- End wall of a delivery robot's inner frame; one design serves both ends.
- Datum: x from the centre line, z from the ground, y outward from the wall's outer face, in mm.
- Floor top at z 310.2; M4 points at x 0 and ±135, M8 chassis bolts, from below, at x ±90, all at y 14.
- M4: side rails x ±220, z 390, 500, 615; deck x ±100, z 719; hinge posts x ±171.7, z 592, 618.
- Sensor module, M5: x ±185, z 401; x ±120, z 645.
- Plastic skin: tapped M4 studs ending at x ±244.9, y 16, z 425 and 565. In the sun it grows 0.7 at each stud.
- Cables cross at z 343 to 358, within x ±62; an aerial's lead crosses at z 478 in front and 491 at the rear, up to 115 off centre.
- Lid arms sweep above z 650, outside x ±165.
- Load: 0.7 kN down in a kerb hit; the rails take fore-and-aft loads. Damp.
- 200 a year.

Everything meets this wall at screw points, so one laser-cut blank of 1.5 mm 5052 puts all holes in place at once, and the brake adds what stands out of its plane.

A foot 330 mm wide and 24 mm deep turns outward over the chassis bolts. M8 clinch nuts pressed into its 10.5 mm holes take them, so they clamp wall and floor together. Four side tabs meet the skin's studs. Their 5.5 mm holes leave an M4 screw 0.75 mm all round, enough for the skin's 0.7 mm.

Above z 636 the wall narrows to 326 mm, which lets the lid's arms pass. A 200 × 36 mm slot, edged with a rubber strip, takes the cables, and the widest window the aerial's lead.

Large windows save mass. Beside the widest, each remaining strip is 45 mm wide, or 41 mm at a rail screw: 700 N / (2 × 41 × 1.5) = 5.7 N/mm². The load is small, so thin sheet does, and the rails' flanges keep the strips from buckling.

CAD program (CadQuery, mm):

```python
"""Bulkhead. The front one, in its place; the rear one is the same, turned round.

y = 0 is the robot's middle: the wall's outer face lies at y = -240, and outward is toward -y.
"""

import math
import cadquery as cq

BUSH_FLANGE = 1
BOND = 0.1
BODY_BOLT_X, BULKHEAD_SCREW_Y = 90, 254
BODY_W = 516
BODY_Z = 306
ROOF_Z = 742
SHELL_T = 3
BODY_MID = (BODY_Z + ROOF_Z) / 2
BONDED_BOSS, TAB, TAB_SCREW_Y, TAB_ZS = (32, 2, 12, 10), (26, 24), 256, (425, 565)  # the shell's bosses are screwed to tabs of the bulkheads
THIN = 1.5
PAN_T = 1.2
FIT_GAP = 0.5
FLOOR_Z = BODY_Z + SHELL_T
BULKHEAD_Y, BULKHEAD_R, BULKHEAD_FOOT, BULKHEAD_SCREW_XS = 240, 70, (330, 24), (-135, 0, 135)
BULKHEAD_SHOULDER, BULKHEAD_NECK_R, BULKHEAD_TOP = (163, 636), 16, 728  # the hinge and the actuator pass over the shoulder
BULKHEAD_WINDOWS, WINDOW_R = {496: (390, 140), 560: (300, 124), 686: (160, 50)}, 20  # by their heights
BULKHEAD_SLOT, BULKHEAD_SLOT_Z = (200, 36), 352  # way for the cables
BULKHEAD_HOLE_D, BULKHEAD_HOLE_AT = 56, (160, 362)  # two lightening holes
DECK_SCREW_X = 100
DECK_SCREW_Z = 719
RAIL_SCREW_X = 220
RAIL_END_SCREW_ZS = (390, 500, 615)
FRAME_Y = 338
LEAN = 3
BAND_Y = -117
DEPTH_CAMERA = (90, 25, 25)
HOLDER_TOP = 112
HOLDER_FOOT = 24
HOLDER_SCREW_XS = (185, 120)
HOLDER_BOTTOM = BAND_Y + DEPTH_CAMERA[1] / 2
HINGE = (-252, 728)  # y, z of the cross shaft
NECK_X = 192
NECK_T = 10
NECK_PLAY = 0.3
POST_W = 12
POST_SCREW_ZS = (-110, -136)
SHAFT_SPACER = 8  # between a hinge post and a lid arm
POST_X = NECK_X - NECK_T / 2 - NECK_PLAY - SHAFT_SPACER - BUSH_FLANGE - POST_W / 2
CLEAR = {3: 3.4, 4: 4.5, 5: 5.5, 8: 9}
CLINCH = {3: (4.2, 6.3, 1.5), 4: (5.4, 7.9, 2), 5: (6.4, 8.7, 2), 8: (10.5, 12.7, 5.5)}  # hole, body, height

HOLDER_FOOT_ZS = [BODY_MID + (y - (FRAME_Y - BULKHEAD_Y) * math.sin(math.radians(LEAN))) / math.cos(math.radians(LEAN)) for y in (HOLDER_BOTTOM + THIN / 2, HOLDER_TOP)]
HOLDER_SCREWS = [(side * x, z + out * (HOLDER_FOOT - 10)) for side in (-1, 1) for x, z, out in zip(HOLDER_SCREW_XS, HOLDER_FOOT_ZS, (-1, 1))]


def bent(plane, corner, end, t):
    """The section of a sheet t thick, bent square to the inside radius t; its legs run from the outer corner to end's x and y."""
    (x, y), (end_x, end_y) = corner, end
    dx, dy = math.copysign(t, end_x - x), math.copysign(t, end_y - y)
    return (
        plane.moveTo(end_x, y)
        .lineTo(x + 2 * dx, y)
        .tangentArcPoint((x, y + 2 * dy), relative=False)
        .lineTo(x, end_y)
        .lineTo(x + dx, end_y)
        .lineTo(x + dx, y + 2 * dy)
        .tangentArcPoint((x + 2 * dx, y + dy), relative=False)
        .lineTo(end_x, y + dy)
        .close()
    )


FLOOR_TOP = FLOOR_Z + PAN_T
TAB_X = BODY_W / 2 - SHELL_T - BOND - BONDED_BOSS[3]


def both_sides(points):
    return [(side * x, y) for side in (-1, 1) for x, y in points]


inner, edge = THIN - BULKHEAD_Y, TAB_X - 3 * THIN
foot_top, (neck, shoulder) = FLOOR_TOP + 3 * THIN, BULKHEAD_SHOULDER

half = [(edge, FLOOR_TOP + FIT_GAP), (edge, shoulder), (neck, shoulder), (neck, BULKHEAD_TOP)]
bulkhead = (
    cq.Workplane("XZ", origin=(0, -BULKHEAD_Y, 0))
    .polyline(half + [(-x, z) for x, z in half[::-1]])
    .close()
    .extrude(-THIN)
)
bulkhead = (
    bulkhead.edges("|Y")
    .filter(lambda e: abs(e.Center().z - shoulder) < 1 and abs(e.Center().x) < neck + 1)
    .fillet(BULKHEAD_NECK_R)
)
bulkhead = (
    bulkhead.edges("|Y")
    .filter(lambda e: e.Center().z > BULKHEAD_TOP - 1 or e.Center().z > BODY_MID and abs(e.Center().x) > edge - 1)
    .fillet(5)
)
bulkhead = bulkhead.edges("|Y").filter(lambda e: e.Center().z < BODY_MID).fillet(BULKHEAD_R)

bulkhead = (
    bulkhead.pushPoints([(0, FLOOR_TOP)])
    .rect(BULKHEAD_FOOT[0] + 4 * THIN, 2 * (foot_top - FLOOR_TOP))
    .cutBlind(-THIN)
)
for z, size in BULKHEAD_WINDOWS.items():
    window = cq.Workplane("XZ", origin=(0, -BULKHEAD_Y, z)).rect(*size).extrude(-THIN).edges("|Y").fillet(WINDOW_R)
    bulkhead = bulkhead.cut(window)
bulkhead = (
    bulkhead.pushPoints([(0, BULKHEAD_SLOT_Z)])
    .slot2D(*BULKHEAD_SLOT)
    .cutBlind(-THIN)
    .pushPoints(both_sides([BULKHEAD_HOLE_AT]))
    .hole(BULKHEAD_HOLE_D, THIN)
    .pushPoints(both_sides([(DECK_SCREW_X, DECK_SCREW_Z), *[(RAIL_SCREW_X, z) for z in RAIL_END_SCREW_ZS], *[(POST_X, HINGE[1] + z) for z in POST_SCREW_ZS]]))
    .hole(CLEAR[4], THIN)
    .pushPoints(HOLDER_SCREWS)
    .hole(CLEAR[5], THIN)
)

foot = bent(cq.Workplane("YZ"), (inner, FLOOR_TOP), (-BULKHEAD_Y - BULKHEAD_FOOT[1], foot_top), THIN)
bulkhead = bulkhead.union(foot.extrude(BULKHEAD_FOOT[0] / 2, both=True))
for side, z in both_sides([(1, z) for z in TAB_ZS]):
    tab = bent(cq.Workplane("XY", origin=(0, 0, z)), (side * TAB_X, inner), (side * edge, -BULKHEAD_Y - TAB[0]), THIN)
    bulkhead = bulkhead.union(tab.extrude(TAB[1] / 2, both=True))

tab_holes = (
    cq.Workplane("YZ")
    .pushPoints([(-TAB_SCREW_Y, z) for z in TAB_ZS])
    .circle(CLEAR[5] / 2)  # wide for an M4: the shell grows in the sun
    .extrude(BODY_W / 2, both=True)
)
bulkhead = (
    bulkhead.cut(tab_holes)
    .copyWorkplane(cq.Workplane("XY", origin=(0, 0, FLOOR_TOP + THIN)))
    .pushPoints([(x, -BULKHEAD_SCREW_Y) for x in BULKHEAD_SCREW_XS])
    .hole(CLEAR[4], THIN)
    .pushPoints(both_sides([(BODY_BOLT_X, -BULKHEAD_SCREW_Y)]))
    .hole(CLINCH[8][0], THIN)
)

result = bulkhead
```
